- What it does: covers a sample print on top of a hand stamp, so that it can be read from above. Stamp shops take it off to change the sample.
- Datum: the highest point of the hood, on its centre.
- Seat: a recess 1.4 mm deep and 64.6 mm long. It wraps over the hood from front to back and ends 8 to 15 mm below the datum on both faces. The outside should continue the hood's curves.
- Catches: four level edges facing down, 12.8 mm below the datum, 32.5 mm from the centre along the hood and 8 mm to front and back. The slots there are 4 mm wide.
- Card: 58 x 22 mm, its top 4.4 mm below the datum.
- Removal: by a fingernail under the back edge, where a notch in the hood, as deep as the recess, reaches about 2.4 mm below the window.
- Load: the palm, 150 N for a moment.
- Quantity: 200,000 a year.

Reading through it and pressing on it both matter, so it is polycarbonate: see-through, with a dark tint, and tough under a sudden push. The shell is 1.3 mm thick in a 1.4 mm recess, and follows the hood's arch, which stiffens it. Its mould is polished.

Four tabs, 3 mm wide, reach down through the slots. Each has a barb that stands out 0.5 mm and reaches 0.4 mm under its catch. The barb's upper face rises only 0.5 mm in 0.7 mm, about 35 degrees from the tab, so it slips off when a nail lifts the edge. The release force is to be tested.

The barbs stand outside the window's own outline at its ends. Nothing covers them from above, so a plain two-plate mould forms them without slides.

The model, in FreeCAD:

```python
"""Window, drawn in its place on the stamp.

Z = 0 is the stamp's underside. The brief's datum, the top of the hood's outer curve, is at Z = 90.8. +Y is the back.
"""

import FreeCAD as App
import Part
from FreeCAD import Vector

SIDES = (-1, 1)
PLAY = 0.2  # running clearance between mouldings
THROUGH = 120
BOW = 1.2
HOOD_ROWS = (26, 84.4, 37), (58.5, 82.6, 36.4), (91, 78.5, 35.8)  # height, length, width
HOOD_BULGE, HOOD_EDGE = 2.5, 6
HOOD_X, HOOD_Z = 34, 60  # the stretch of hood around the window: half its length, its lower end
HEIGHT, ARCH_R = 90.8, 150
WINDOW_X, WINDOW_T, SEAM = 32.2, 1.3, 0.1
WINDOW_SWEEP = (-31.8, 76.1), (7, 82.5), (32, 80)  # lower edge: left, crown, right; the same at the back
WINDOW_CORNERS = 5.5, 3.5
TAB_Y = 8
TAB_W = 3
TAB_T = 1.1
BARB, BARB_BACK, BARB_L = 0.5, 0.7, 2  # their barbs slope at 35 degrees behind, so that they let go
CATCH_Z = 78


def front_arc(z, length, width, end_bulge, side_bulge, inset=0):
    """The front arc of the hood's outline, or the arc that lies so far inside it."""
    x, y = length / 2 - end_bulge, width / 2 - side_bulge
    radius = (x**2 + side_bulge**2) / (2 * side_bulge)
    centre = Vector(0, radius - width / 2, z)
    scale = (radius - inset) / radius
    points = [
        centre + (point - centre) * scale
        for point in (Vector(-x, -y, z), Vector(0, -width / 2, z), Vector(x, -y, z))
    ]
    return Part.Wire([Part.Arc(*points).toShape()])


def hood_form(inset=0):
    """The hood's outer body around the window, or the body that lies so far inside it."""
    rows = [
        front_arc(z, length, width, HOOD_BULGE, BOW, inset)
        for z, length, width in HOOD_ROWS
    ]
    front = Part.makeLoft(rows, False, False, False, 8).Faces[0].extrude(Vector(0, THROUGH / 2, 0))
    back = front.mirror(Vector(0, 0, 0), Vector(0, 1, 0))
    arch = Part.makeCylinder(
        ARCH_R - inset, THROUGH, Vector(0, -THROUGH / 2, HEIGHT - ARCH_R), Vector(0, 1, 0)
    )
    block = Part.makeBox(
        2 * HOOD_X, THROUGH / 2, HEIGHT + 1 - HOOD_Z, Vector(-HOOD_X, -THROUGH / 4, HOOD_Z)
    )
    body = block.common(arch).common(front).common(back).Solids[0]
    top = max(body.Faces, key=lambda face: face.CenterOfMass.z)
    long_edges = [edge for edge in top.Edges if abs(edge.CenterOfMass.y) > 1]
    return body.makeFillet(HOOD_EDGE - inset, long_edges)


def window_zone():
    """The window's swept outline, carried across the hood."""
    left, crown, right = WINDOW_SWEEP
    start, middle, end = [Vector(x, THROUGH / 2, z) for x, z in WINDOW_SWEEP]
    sweep = Part.Arc(start, middle, end).toShape()
    sides = Part.makePolygon([
        end,
        Vector(WINDOW_X, THROUGH / 2, HEIGHT + 1),
        Vector(-WINDOW_X, THROUGH / 2, HEIGHT + 1),
        start,
    ])
    zone = Part.Face(Part.Wire([sweep] + sides.Edges)).extrude(Vector(0, -THROUGH, 0))
    for (x, z), radius in zip((left, right), WINDOW_CORNERS):
        corner = Vector(x, 0, z)
        edge = min(zone.Edges, key=lambda e: e.CenterOfMass.distanceToPoint(corner))
        zone = zone.makeFillet(radius, [edge])
    return zone


x, z = WINDOW_X + PLAY, CATCH_Z + SEAM
tabs = []
for s in SIDES:
    profile = [
        (x - TAB_T - 3 * PLAY, HEIGHT), (x - TAB_T, z - BARB_L), (x - SEAM, z - BARB_L),
        (x + BARB, z - BARB_BACK - PLAY), (x + BARB, z - BARB_BACK), (x, z), (x - 2 * PLAY, HEIGHT),
    ]
    points = [Vector(px, s * TAB_Y + TAB_W / 2, pz) for px, pz in profile]
    tab = Part.Face(Part.makePolygon(points + points[:1])).extrude(Vector(0, -TAB_W, 0))
    tabs += [tab, tab.mirror(Vector(0, 0, 0), Vector(1, 0, 0))]
tabs = Part.makeCompound(tabs).common(hood_form(WINDOW_T / 2))

pane = hood_form().common(window_zone()).cut(hood_form(WINDOW_T))
result = pane.fuse(tabs)
Part.show(result)
```
